The table of a 490 kN press is made of two upright plates, 12 x 234 mm in S355, with their inner faces 238 mm apart. Alone they would yield. Each gets a stiffener inside along its top edge and another along its bottom edge, all four alike: 2,400 a year.

- The plates hang on pins 860 mm apart. With the load in the middle each bends with 245 kN x 860/4 = 52.7 kN·m. The load can also stand 165 mm to either side.
- Parts up to 180 mm across must drop between the stiffeners.
- Round ties, 12 mm thick, run across from stiffener to stiffener, 170 mm either side of the middle. Their centres are 12 mm above the bottom edge and 28 mm below the top edge.
- Cross plates close the table 371 mm from the middle.

The table is moved by a hand winch, so spare weight is unwelcome. Full-force pressings are occasional.

On its own, each table plate would see 52.7 kN·m/109,500 mm³ = 481 MPa. With a bar of 15 x 50 mm at both edges the section rises to 220,700 mm³, and bending gives 239 MPa. The bars share the plate's stress, so they are S355 as well.

The moment falls toward the pins, and the bar follows it to save weight. It is 50 mm deep over the middle 240 mm, then tapers to 15 mm at its ends, 340 mm from the middle. There the moment is at most 169.5 kN x 90 mm = 15.3 kN·m, which the plate bears alone with 139 MPa.

At the ties the bar is still 42 mm deep, so both the upper and the lower tie land fully on it. The 15 mm thickness leaves 208 mm between the bars for falling parts. The straight edge lies flush with the plate's, top or bottom. The taper makes it a laser-cut piece; it is welded on, then powder coated.

The model, in build123d:

```python
"""Bed bar. A flange of the bed, deepest where it bends most."""

from build123d import *

BAR_T = 15
BED_BAR_L, BED_BAR_H, BED_BAR_MIDDLE, BED_BAR_TIP = 680, 50, 240, 15


def outline(corners, plane=Plane.XY):
    """A closed outline through corners (x, y) or (x, y, radius)."""
    if sum(a[0] * b[1] - b[0] * a[1] for a, b in zip(corners, corners[1:] + corners[:1])) < 0:
        corners = corners[::-1]
    with BuildSketch(plane) as sketch:
        Polygon(*[c[:2] for c in corners], align=None)
        for x, y, radius in [c for c in corners if len(c) == 3]:
            fillet(sketch.vertices().sort_by_distance((x, y, 0))[0], radius)
    return sketch.sketch


def symmetric(half):
    """The corners of an outline from those of its right half."""
    return half + [(-c[0], *c[1:]) for c in reversed(half) if c[0]]


with BuildPart() as part:
    extrude(outline(symmetric([(BED_BAR_L / 2, 0), (BED_BAR_L / 2, BED_BAR_TIP), (BED_BAR_MIDDLE / 2, BED_BAR_H)])), BAR_T / 2, both=True)

result = part.part
```
